Please design the housing for a spring-loaded locking pin. The pin stops a turning frame on a slab lifter by entering a slot in the frame's plate.

The housing passes through a steel tube 50 mm deep, in 24 mm holes. Measure from the tube's front face: the slotted plate begins at 70 mm, and the pin's hand lever rests on your front end, 10 mm before the tube. The pin has a 16 mm nose and a 10 mm stem. They run in bought lined bushes of 16 x 18 x 20 and 10 x 12 x 10 mm. Around the stem lies a spring of 15.8 mm outside diameter, 42 mm long when fitted, which pushes the nose out. Pulled back 14 mm, the pin must stop: inside the spring its stem thickens to 13 mm, and with the nose out that shoulder lies 16 mm behind the tube's front face.

Side load at the plate is 2.6 kN. The lever is pulled with up to 22 N, 56 mm off the axis. Dust and spray. 500 a year.

The pin must not jam when its lever is pulled off centre, so the two bushes go as far apart as the room allows. The sleeve is 76 mm long, from the lever's seat to 4 mm short of the slotted plate. That puts the bush centres 61 mm apart, and the lever's 22 N x 56 mm becomes only 20 N on each.

It is turned from S355 bar, which welds well into the tube. The outside is 23.9 mm for the 24 mm holes. From the plate's end it has an 18 mm seat for the nose bush, then a 16.5 mm room for the spring, then a 12 mm thick end wall bored 12 mm for the stem bush. That wall is the spring's seat and also stops the pin's shoulder.

At the nose bush the steel is still almost 3 mm thick. Both seats are bored and reamed in line after welding, because weld heat would put them out of line.

The model, in CadQuery:

```python
"""Lock sleeve. z = 0 is the lever's seat, 10 mm before the tube's front face; z runs toward the slotted plate."""

import cadquery as cq

WELD_PLAY = 0.1
LOCK_SLEEVE_D = 24
LOCK_LENGTH = 76
LOCK_WALL = 12
LOCK_ROOM = 16.5
NOSE_BUSH = (16, 18, 20)
STEM_BUSH = (10, 12, 10)

sleeve = (
    cq.Workplane("XY")
    .circle((LOCK_SLEEVE_D - WELD_PLAY) / 2)
    .extrude(LOCK_LENGTH)
    .edges("%CIRCLE")
    .chamfer(0.5)
    .faces(">Z")
    .workplane()
    .cboreHole(STEM_BUSH[1], LOCK_ROOM, LOCK_LENGTH - LOCK_WALL)
    .faces(">Z")
    .workplane()
    .hole(NOSE_BUSH[1], NOSE_BUSH[2])
)

result = sleeve
```
